A racing quadcopter carries its battery in this part, and stands and lands on it. Datum: frame centre, x rearward. The flat frame plate closes the top.

- Four M2 button head screws, their heads 3.5 mm wide and 1.3 mm high, with 5 mm washers come up into the frame at (±27, ±10).
- The pack, 58 x 17 x 20 mm, goes in from the rear by hand and swells with age. An 8 x 0.9 mm strap holds it against 20 N.
- Its balance plug is parked here: 10.7 mm wide, 4.1 thick, 7.7 long, with 0.8 mm latch ribs on one wide face, 1.6 to 3.6 mm from the tip. A flange round its last 0.8 mm, 12.3 x 5.7 mm, stays outside and stops it.
- A clip 2.2 mm thick straddles the side walls at x = 10.75. Its saddle is 2.05 mm deep, against the plate, and its legs are 20.5 mm apart.

Up to 50 N passes from frame to ground. Storage reaches 60 °C. At 300 a year, moulds are ruled out.

PETG stands the heat and is springy enough for a latch. I print the holder on its floor, so the latch finger bends along its layers.

The bay is 18 x 21.6 mm, which gives the pack room to swell; a tight bay would jam. The strap runs round a 3.8 x 2.6 mm bar on each side of the mouth, and a 40 x 12 mm slot in the floor lets a thumb slide the pack out. Side walls are 1.1 mm at the waist, 20.2 mm over their outsides, so the clip drops over them in two notches.

The balance plug sits on the right under a finger 0.9 mm thick. Its barb must lift 0.7 mm at 9.2 mm from the root: 3 x 0.9 x 0.7 / (2 x 9.2²) is 1.1% strain, about as much as I want in PETG. The barb is ramped both ways, so a firm pull frees the plug.

The 1.5 mm ears are bored for brass spacers, which carry the screws' force. There is also an open pocket on the left.

The part in FreeCAD (millimetres):

```python
"""Battery holder. The pack slides freely in from behind, and a strap across the mouth draws it against the front wall. The frame plate closes the top; z = 0 is the underside of the floor."""

import math
import FreeCAD as App
import Part
from FreeCAD import Vector

SPACER_D, EAR_T, SPACER_GRIP = 3, 1.5, 0.02  # a brass sleeve in each printed ear carries the force of its frame screw
WASHER_D = 5
PLAY = 0.15  # a side, where a printed piece slips over another
POST_X, POST_Y, LUG_R = 27, 10, 2.9
BODY_X, BODY_Y = POST_X + LUG_R, POST_Y + LUG_R
PACK_L = 58
BAY_Y, BAY_H = 9, 21.6  # room for the pack to swell 8 %; packs of 63 x 16 x 21 go in as well
HOLDER_H, HOLDER_WALL, HOLDER_R = 25, 1.2, 3
HOLDER_FRONT, HOLDER_REAR = -30.8, 25.6
CHEEK_X, CHEEK_Y, WAIST_FROM, HOLDER_WAIST, HOLDER_CHAMFER = -24, 14.7, 1, 10.1, 0.8
BLOCK_X, BLOCK_Y = 12, 15.9
POCKET_X, POCKET_Z, POCKET_L, POCKET_H = 18.3, 7, 10.4, 8  # the open pocket on the left
BALANCE_W, BALANCE_H, BALANCE_L, BALANCE_FLANGE = 10.7, 4.1, 7.7, (0.8, 5.7, 12.3)  # balance plug, JST XH four-way
RIB_AT = 1.6
RIB_L = 2
BALANCE_Y = 10.1
BALANCE_Z = 6.7
FINGER_X = 13.5
FINGER_T = 0.9
FINGER_H = 13
BARB_ANGLE = 60
STRAP_W = 8
STRAP_Z = 17.3
STRAP_ROOM = 1.5
BAR_X, BAR_Y, BAR_L, BAR_W = 22.2, 11.7, 3.8, 2.6  # it runs round a bar in each side of the block
THUMB_X, THUMB_L, THUMB_W = -6, 40, 12  # through this slot in the floor a thumb slides the pack out
BRIDGE_L, MOUTH_L, MOUTH_ANGLE = 7, 2.5, 30  # the roof over the mouth, and its lead-in
PACK_X, PACK_Z = HOLDER_FRONT + HOLDER_WALL, HOLDER_WALL
CLIP_T = 2.2
HOLDER_ROOF = PACK_Z + BAY_H
CLIP_X = BLOCK_X - PLAY - CLIP_T / 2
BALANCE_X = HOLDER_REAR + BALANCE_FLANGE[0] - BALANCE_L


def square(x, y):
    return [(-x, -y), (-x, y), (x, y), (x, -y)]


def mirrored(half):
    """The corners of one half, followed by their images across the first axis."""
    return [*half, *((a, -b, *r) for a, b, *r in reversed(half))]


def outline(corners):
    """A face through corners (x, y) or (x, y, radius)."""
    points = [Vector(c[0], c[1], 0) for c in corners]
    edges, ends = [], []
    for i, (x, y, *radius) in enumerate(corners):
        p = points[i]
        start = end = p
        if radius:
            r = radius[0]
            a = (points[i - 1] - p).normalize()
            b = (points[(i + 1) % len(points)] - p).normalize()
            half = a.getAngle(b) / 2
            start = p + a * (r / math.tan(half))
            end = p + b * (r / math.tan(half))
            middle = p + (a + b).normalize() * (r / math.sin(half) - r)
        if ends:
            edges.append(Part.LineSegment(ends[-1], start).toShape())
        if radius:
            edges.append(Part.Arc(start, middle, end).toShape())
        ends += [start, end]
    edges.append(Part.LineSegment(ends[-1], ends[0]).toShape())
    return Part.Face(Part.Wire(edges))


def prism(corners, z, height):
    """The outline in x and y, raised from z."""
    return outline(corners).extrude(Vector(0, 0, height)).translated(Vector(0, 0, z))


def cross_prism(corners, half_width):
    """The outline in x and z, extended to both sides of the middle."""
    return prism(corners, -half_width, 2 * half_width).rotated(Vector(0, 0, 0), Vector(1, 0, 0), 90)


def slot(x, y, length, width, height):
    """A bar with round ends, lengthwise along x, standing on z = 0."""
    r = width / 2
    a = length / 2 - r
    p1, p2 = Vector(x - a, y - r, 0), Vector(x + a, y - r, 0)
    p3, p4 = Vector(x + a, y + r, 0), Vector(x - a, y + r, 0)
    wire = Part.Wire([
        Part.LineSegment(p1, p2).toShape(),
        Part.Arc(p2, Vector(x + a + r, y, 0), p3).toShape(),
        Part.LineSegment(p3, p4).toShape(),
        Part.Arc(p4, Vector(x - a - r, y, 0), p1).toShape(),
    ])
    return Part.Face(wire).extrude(Vector(0, 0, height))


POSTS = square(POST_X, POST_Y)

skin = [(HOLDER_FRONT, CHEEK_Y, 1), (CHEEK_X, CHEEK_Y, 10), (WAIST_FROM, HOLDER_WAIST, 20), (BLOCK_X, HOLDER_WAIST), (BLOCK_X, BLOCK_Y, 0.9), (HOLDER_REAR, BLOCK_Y, 1)]
side_view = [(HOLDER_FRONT, 0), (HOLDER_REAR, 0), (HOLDER_REAR, HOLDER_H, HOLDER_R), (HOLDER_FRONT, HOLDER_H, HOLDER_R)]
cheek = [(CHEEK_X + 1, CHEEK_Y - HOLDER_WALL - 0.3), (WAIST_FROM, BAY_Y)]
bay = [(PACK_X, BAY_Y), (CHEEK_X + 1, BAY_Y), *cheek, (HOLDER_REAR, BAY_Y)]
slope = math.tan(math.radians(MOUTH_ANGLE))

holder = prism(mirrored(skin), 0, HOLDER_H)
holder = holder.makeChamfer(HOLDER_CHAMFER, [e for e in holder.Edges if e.BoundBox.ZMax < 0.01])
holder = holder.common(cross_prism(side_view, 2 * BLOCK_Y))
holder = holder.cut(prism(mirrored(bay), PACK_Z, BAY_H))
holder = holder.cut(prism(mirrored([*cheek, (HOLDER_REAR - BRIDGE_L, BAY_Y)]), HOLDER_ROOF, HOLDER_H))
roof = [(HOLDER_REAR - BRIDGE_L, BODY_Y), (BODY_X, BODY_Y, LUG_R)]  # runs on behind the block to the two rear screws, on which it hangs
holder = holder.fuse(prism(mirrored(roof), HOLDER_H - EAR_T, EAR_T)).removeSplitter()
lintel = [(HOLDER_REAR - BRIDGE_L, HOLDER_H), (HOLDER_REAR - BRIDGE_L, HOLDER_ROOF), (BODY_X, HOLDER_ROOF), (BODY_X, HOLDER_H)]
holder = holder.fuse(cross_prism(lintel, BAY_Y)).removeSplitter()
upper = [(BODY_X - MOUTH_L, HOLDER_ROOF), (BODY_X, HOLDER_ROOF + MOUTH_L * slope), (BODY_X, HOLDER_ROOF)]
holder = holder.cut(cross_prism(upper, POST_Y - WASHER_D / 2))
lower = [(HOLDER_REAR - MOUTH_L, PACK_Z), (HOLDER_REAR, PACK_Z), (HOLDER_REAR, PACK_Z - MOUTH_L * slope)]
holder = holder.cut(cross_prism(lower, BAY_Y))
holder = holder.cut(slot(THUMB_X, 0, THUMB_L, THUMB_W, PACK_Z))

# notches for the clip
notch_l = CLIP_T + 2 * PLAY
holder = holder.cut(Part.makeBox(notch_l, 2 * BLOCK_Y, HOLDER_H, Vector(CLIP_X - notch_l / 2, -BLOCK_Y, HOLDER_ROOF)))
holder = holder.cut(Part.makeBox(POCKET_L, 2 * BLOCK_Y, POCKET_H, Vector(POCKET_X - POCKET_L / 2, -HOLDER_WAIST - 2 * BLOCK_Y, POCKET_Z - POCKET_H / 2)))

# the strap's way round the bars; it is open on the right, for the loose end
front, turn = BAR_X - BAR_L / 2 - STRAP_ROOM, BAR_W / 2 + STRAP_ROOM
strap_half = STRAP_W / 2 + PLAY
strap = prism([(front, -BAR_Y - turn, turn), (BODY_X, -BAR_Y - turn), (BODY_X, BLOCK_Y), (front, BLOCK_Y)], STRAP_Z - strap_half, 2 * strap_half)
for y in (-BAR_Y, BAR_Y):
    strap = strap.cut(slot(BAR_X, y, BAR_L, BAR_W, HOLDER_H))
holder = holder.cut(strap)

low, ledge, high = BALANCE_Y - PLAY, BALANCE_Y + BALANCE_H + PLAY, BLOCK_Y - FINGER_T
holder = holder.cut(Part.makeBox(PACK_L, ledge - low, BALANCE_W + 2 * PLAY, Vector(FINGER_X, low, BALANCE_Z - BALANCE_W / 2 - PLAY)))
# frees the finger
holder = holder.cut(Part.makeBox(PACK_L, BLOCK_Y, HOLDER_H, Vector(FINGER_X, ledge, 0)))
# the finger is taller than the pocket, so a hand can't push it in
finger = Part.makeBox(HOLDER_REAR - FINGER_X - BALANCE_FLANGE[0] / 2, FINGER_T, FINGER_H, Vector(FINGER_X, high, 0))
holder = holder.fuse(finger).removeSplitter()
x, crest = BALANCE_X + RIB_AT + RIB_L, BALANCE_Y + BALANCE_H + 0.1  # ramped both ways, so that a firm pull frees the plug
barb = [(x, high), (x + (high - crest) / math.tan(math.radians(BARB_ANGLE)), crest), (x + 1.2, crest), (x + 2.4, high)]
holder = holder.fuse(prism(barb, BALANCE_Z - BALANCE_W / 2, BALANCE_W)).removeSplitter()

for x, y in POSTS:
    holder = holder.cut(Part.makeCylinder(WASHER_D / 2 + 0.1, HOLDER_H - EAR_T, Vector(x, y, 0)))
    holder = holder.cut(Part.makeCylinder((SPACER_D - SPACER_GRIP) / 2, 2 * HOLDER_H, Vector(x, y, 0)))

result = holder.removeSplitter()
Part.show(result)
```
